A laboratory furnace's hot casing stands clear of the sheet deck below it, so that fan air can pass underneath. Two equal bearers carry it, front and rear. Datum: the deck's top face, on the furnace's middle line; y runs back from the shell's front.

- Casing: flat steel underside 30 mm above the deck, 576 mm wide, from y 1.5 to 561.5.
- Deck screws: M5, from below, at x ±260 and y 130 and 510, ending 8 mm above the deck. The casing bars access from above.
- Air: two fan openings, 116 mm across, at x ±150, y 260. Their air leaves sideways, past the casing's edges.
- Load: 90 kg, centred at y 281: 0.125 m³ of lining at an assumed 500 kg/m³, plus steel, elements and ware. The latched door also pushes the casing back with 1,200 N, 281 mm above the deck.
- Dry room; the casing runs above 70 °C.
- 600 a year.

With the door latched, the rear bearer takes 40% of 90 kg and the door's tilting push: 350 + 1,200 × 281 / 380 = 1,240 N.

A channel lying on its side does the job: one flange on the deck, one under the casing, a 30 mm web between. It is laser-cut and folded from 2 mm DC01, which welds to the casing and needs no press tool at 600 a year. If that sat on the upper flange's tip, with half the push, the lower bend would see (1,240 × 24 + 600 × 28) / (560 × 2² / 6) = 125 MPa, which this steel carries.

The bearer is 560 mm long and ends 8 mm inside each edge of the casing, so it leaves the rising air at the sides alone. Running crosswise, it also lets the fans' air out to both sides.

The lower flange has two 6.4 mm holes for M5 clinch nuts. The screws then need no spanner under the casing, and their ends stay inside the channel.

The part in FreeCAD (millimetres):

```python
"""Casing bearer.

x and z are as in the brief, but y 0 is the row of deck screws, which lies
130 mm (front bearer) or 510 mm (rear bearer) behind the shell's front.
"""

import FreeCAD as App
import Part
from FreeCAD import Vector

THICK = 2
CLINCH_HOLE = {3: 4.2, 4: 5.4, 5: 6.4}
BEARER_H = 30
BEARER_W = 26
BEARER_L = 560
BEARER_TIP = 10
BEARER_BOLT_X = 260

BEARER_HOLES = [(-BEARER_BOLT_X, 0), (BEARER_BOLT_X, 0)]


def rounded_block(length, y0, y1, z0, z1, radius):
    """Block centred along x, with its two long edges at y0 rounded."""
    block = Part.makeBox(length, y1 - y0, z1 - z0, Vector(-length / 2, y0, z0))
    edges = [e for e in block.Edges
             if abs(e.CenterOfMass.x) < 0.01 and abs(e.CenterOfMass.y - y0) < 0.01
             and e.BoundBox.XLength > length / 2]
    return block.makeFillet(radius, edges)


web = BEARER_TIP - BEARER_W
outside = rounded_block(BEARER_L, web, BEARER_TIP, 0, BEARER_H, 2 * THICK)
# the inside runs out past the tips and both ends
inside = rounded_block(BEARER_L + 2 * THICK, web + THICK, BEARER_TIP + THICK,
                       THICK, BEARER_H - THICK, THICK)
bearer = outside.cut(inside)

# holes in the lower flange only
for x, y in BEARER_HOLES:
    bearer = bearer.cut(Part.makeCylinder(CLINCH_HOLE[5] / 2, 3 * THICK, Vector(x, y, -THICK)))

result = bearer
Part.show(result)
```
